The back cover of a robot's torso is a 3 mm formed ABS shell that must come off for service. This piece carries it at one of its four fixing points and stays with the shell.

Requirements, measured from the end face of a standoff on the torso frame, X pointing rearward along its axis:
- The standoff is 7 mm across flats with an M4 thread 7 mm deep.
- The shell's inner face is curved: about 27 mm behind the standoff on its axis, 30 mm at 10 mm nearer the robot's middle, 23 mm at 10 mm farther out.
- An M4 button screw with a 7.6 mm head enters from behind through a 9 mm hole in the shell, on the same axis.
- A hand may push or pull the shell here with 50 N.
- Nothing but the hole may show outside.
- Dry indoor air; 100 a year.

The shell is too thin and too far from the frame to be screwed down directly, so a solid post has to fill the 27 mm between them. Its rear end must follow a curved, sloping surface. Printing gives that shape without a tool, and ABS bonds well to the ABS shell.

The post is a 20 mm cylinder whose rear end copies the shell's inner face with 0.1 mm left for adhesive. A 9 mm bore continues the shell's hole, so the screw and its key drop straight in. It ends 4 mm before the standoff, and that floor has a 4.5 mm hole. An M4 × 10 screw then reaches 6 mm into the 7 mm thread.

The glued ring between 9 and 20 mm is about 250 mm², so a 50 N pull gives only 0.2 MPa. A push goes straight through the post into the standoff.

The part in CadQuery (millimetres):

```python
"""Left loin boss, in the robot's coordinates: X forward, Y left, Z up. The standoff's end face is centred at (-69, 62, 990), and the post runs from it toward -X."""

from math import cos, hypot, pi, radians, sin, tan
import cadquery as cq

FORMED_WALL = 3
GLUE_GAP = 0.1
TORSO = [(881, -42, 42, 44, 2, 2), (893, -66, 64, 74, 2.1, 2.1), (910, -86, 82, 100, 2.3, 2.5), (940, -100, 93, 119, 2.4, 3.2), (995, -107, 96, 129, 2.5, 4.2), (1060, -107, 96, 135, 2.4, 4.4),
         (1110, -107, 96, 149, 2.3, 4.2), (1170, -107, 96, 167, 2.3, 4), (1220, -107, 96, 164, 2.3, 3.8), (1270, -103, 95, 146, 2.4, 3.7), (1312, -94, 93, 129, 2.5, 3.7),
         (1342, -80, 81, 108, 2.3, 2.8), (1363, -62, 62, 82, 2.1, 2.2), (1379, -40, 38, 48, 2, 2), (1384, -20, 18, 22, 2, 2)]
FORM_DRAFT = 3
BACK_BOSSES = [(62, 990), (84, 1210)]
BACK_BOSS_X = -69
CLEAR = {4: 4.5}


def even(rows, count):
    """Rows at even steps, on curves through the given ones that never overshoot."""
    steps = [hypot(b[0] - a[0], max(abs(v - u) for u, v in zip(a[1:4], b[1:4]))) for a, b in zip(rows, rows[1:])]
    rates = [[(v - u) / h for u, v in zip(a, b)] for a, b, h in zip(rows, rows[1:], steps)]
    slopes = [rates[0], *([2 * p * q / (p + q) if p * q > 0 else 0 for p, q in zip(a, b)] for a, b in zip(rates, rates[1:])), rates[-1]]
    for i in range(count):
        s, k = i * sum(steps) / (count - 1), 0
        while k < len(steps) - 1 and s > steps[k]:
            s, k = s - steps[k], k + 1
        t, h = s / steps[k], steps[k]
        yield [(1 + 2 * t) * (1 - t) ** 2 * a + t * (1 - t) ** 2 * h * p + t * t * (3 - 2 * t) * b + t * t * (t - 1) * h * q
               for a, b, p, q in zip(rows[k], rows[k + 1], slopes[k], slopes[k + 1])]


def section(row, around, draft):
    """The points of one row's outline, starting at the back."""
    z, back, front, half, n_back, n_front = row
    for k in range(around):
        c, s = -cos(2 * pi * k / around), -sin(2 * pi * k / around)
        n, depth = (n_front, front) if c > 0 else (n_back, -back)
        r = (abs(c) ** n + abs(s) ** n) ** (-1 / n)
        x = depth * r * c
        yield cq.Vector(x, half * r * s * (1 - tan(radians(draft)) * x / half), z)


def torso_form(side, wall, count=34, around=32):
    """The room inside the torso's wall. The draft narrows it toward +X, or toward -X where side is -1."""
    outer = [list(section(row, around, side * FORM_DRAFT)) for row in even(TORSO, count)]

    def normal(i, k):
        along = outer[i][(k + 1) % around] - outer[i][k - 1]
        up = outer[min(i + 1, count - 1)][k] - outer[max(i - 1, 0)][k]
        return along.cross(up).normalized()

    rings = [[p - normal(i, k) * wall for k, p in enumerate(ring)] for i, ring in enumerate(outer)]
    for end in (0, -1):
        z = sum(p.z for p in rings[end]) / around
        rings[end] = [cq.Vector(p.x, p.y, z) for p in rings[end]]

    wires = [cq.Wire.assembleEdges([cq.Edge.makeSpline(ring, periodic=True, parameters=list(range(around + 1)))]) for ring in rings]
    return cq.Workplane(obj=cq.Solid.makeLoft(wires))


def back_boss(y, z):
    post = cq.Workplane("YZ", origin=(BACK_BOSS_X, y, z)).circle(20 / 2).extrude(-45)
    room = torso_form(-1, FORMED_WALL).translate((GLUE_GAP, 0, 0))

    # Screw hole, counterbored from outside down to the seat of the head.
    head = cq.Workplane("YZ", origin=(BACK_BOSS_X - 4, y, z)).circle(9 / 2).extrude(-90)
    screw = cq.Workplane("YZ", origin=(BACK_BOSS_X - 4, y, z)).circle(CLEAR[4] / 2).extrude(4)
    return post.intersect(room).cut(head).cut(screw)


result = back_boss(*BACK_BOSSES[0])
```
